Design the body that joins the two end brackets of a 750 W servo motor. Origin: shaft axis at the front end face; x right, y up, depth rearward.

- Bracket faces are 79.5 mm apart. Spigots: 74.96 mm across in front, 73.96 behind, each 2.6 long.
- Stator: 75.1 across, 48 long, rear face at depth 66.5. It must resist 7.2 Nm with the frame at 95 °C and the stator at 105 °C. A groove in its back, 3.2 wide and 1.1 deep, runs along the bottom for setting its angle. Eleven more like it, and twelve weld recesses 1.6 wide, run along the rest of the back.
- M4 tie screws pass at (35.5, 21.5) and each quarter turn.
- M6 heads, 10 across, and their key come from behind at (±31.8, ±31.8).
- On top, at y 40, a socket's spigot, 12.7 × 12.5 and 1.2 deep, centres at x 8, depth 69.6, with four leads through it. Its M2.5 screws are at x −0.8 and 16.8, depth 68.5.

Outside 80 mm square; 0.3 kg at most; IP55; sheds 51 W. 30,000 a year.

The section is constant apart from bores and one window, so I extrude it in 6063-T6, saw it and bore it. It weighs about 0.25 kg; steel would weigh 0.74.

Corner recesses, 52 mm apart with R6 roots, pass the M6 heads and key. They leave 1.75 mm of wall to the 75 mm stator bore; the flats have 2.5 mm. The shrink fit stresses the wall to 0.1/75 × 69,000 = 92 MPa on average, more where it is thin. At those temperatures 0.045 mm of grip remains: 1.9 MPa × 8,500 mm² × 0.15 × 37.5 mm is about 90 Nm.

The bore steps to 74 mm at depth 66.5 and stops the stator. A relief 0.3 deep beside the step lets it sit flat. An M3 set screw through the bottom wall enters the stator's groove; its hole opens into the motor, so threadlocker seals the thread.

The extruded void is 73 mm, so both bores clean up. Holes of 4.5 mm pass the tie screws. The top window is 13 × 12.8 mm, with two M2.5 threads beside it. Both bore mouths have 0.3 mm lead-ins for the spigots.

The part in OpenSCAD (millimetres):

```openscad
// Frame. z = 0 is the front end face, and depth runs along -z. KEY_Z, STACK_Z and POWER_Z count from the motor's mounting face, FRONT_L ahead of it.

$fn = 192;
eps = 0.01;

SIZE = 80; // square body
FLAT = 52; // between two corner recesses
RECESS_R = 6; // takes the head of an M6 cap screw
EDGE_R = 1;
FRONT_L = 9.5;
FRAME_L = 79.5;
SCREW_FAR = 35.5; // a tie screw on one side of each recess
SCREW_NEAR = 21.5;
FRAME_Z = -FRONT_L;
LEAD = 0.3; // lead-in chamfers
CLEAR = 4.5; // M4
STATOR_D = 75;
REAR_BORE = 74; // the step between the two bores stops the stator
RELIEF = 0.3; // lets the stator sit flat on that step
RELIEF_L = 1.6;
FRAME_VOID = 73; // as extruded
KEY_Z = -31;
STACK = 48;
STACK_Z = -52; // its middle
POWER_X = 8;
POWER_Z = -76.5;
BASE_SCREW = [8.8, 1.5]; // M2.5, 700 N each
FRAME_WINDOW = [13, -3.8, 9, 2.5]; // wide, from, to, corner

function four(x, y) = [[x, y], [-y, x], [-x, -y], [y, -x]];

TIE_SCREWS = four(SCREW_FAR, SCREW_NEAR);
BASE_SCREWS = [for (side = [-1, 1]) [side * BASE_SCREW[0], BASE_SCREW[1]]];

module rounded(x, y, r) {
    offset(r = r)
        square([x - 2 * r, y - 2 * r], center = true);
}

// A square with the same rounded notch in each of its corners.
module notched(half, at, radius, edge = EDGE_R) {
    offset(r = edge)
        offset(delta = -edge)
            difference() {
                square(2 * half, center = true);
                for (x = [-1, 1], y = [-1, 1])
                    translate([x, y] * (at + half / 2))
                        rounded(half, half, radius);
            }
}

module frame_profile() {
    difference() {
        notched(SIZE / 2, FLAT / 2, RECESS_R);
        circle(d = FRAME_VOID);
        for (p = TIE_SCREWS)
            translate(p)
                circle(d = CLEAR);
    }
}

module bores() {
    front = STATOR_D / 2;
    rear = REAR_BORE / 2;
    step = STACK_Z - STACK / 2 - FRAME_Z;
    rotate_extrude()
        polygon([
            [0, eps],
            [front + LEAD, eps],
            [front + LEAD, 0],
            [front, -LEAD],
            [front, step + RELIEF_L],
            [front + RELIEF, step + RELIEF_L / 2],
            [front + RELIEF, step],
            [rear, step],
            [rear, LEAD - FRAME_L],
            [rear + LEAD, -FRAME_L],
            [rear + LEAD, -FRAME_L - eps],
            [0, -FRAME_L - eps]
        ]);
}

module power_openings() {
    wide = FRAME_WINDOW[0];
    first = FRAME_WINDOW[1];
    last = FRAME_WINDOW[2];
    corner = FRAME_WINDOW[3];
    translate([POWER_X, SIZE / 2, POWER_Z - FRAME_Z])
        rotate([-90, 0, 0])
            translate([0, 0, -SIZE / 4])
                linear_extrude(SIZE / 4 + eps) {
                    translate([0, (first + last) / 2])
                        rounded(wide, last - first, corner);
                    for (p = BASE_SCREWS)
                        translate(p)
                            circle(d = 2.5); // M2.5
                }
}

module key_hole() {
    translate([0, SIZE / 8 - SIZE / 2, KEY_Z - FRAME_Z])
        rotate([90, 0, 0])
            cylinder(d = 3, h = SIZE / 8 + eps); // M3
}

difference() {
    translate([0, 0, -FRAME_L])
        linear_extrude(FRAME_L)
            frame_profile();
    bores();
    power_openings();
    key_hole();
}
```
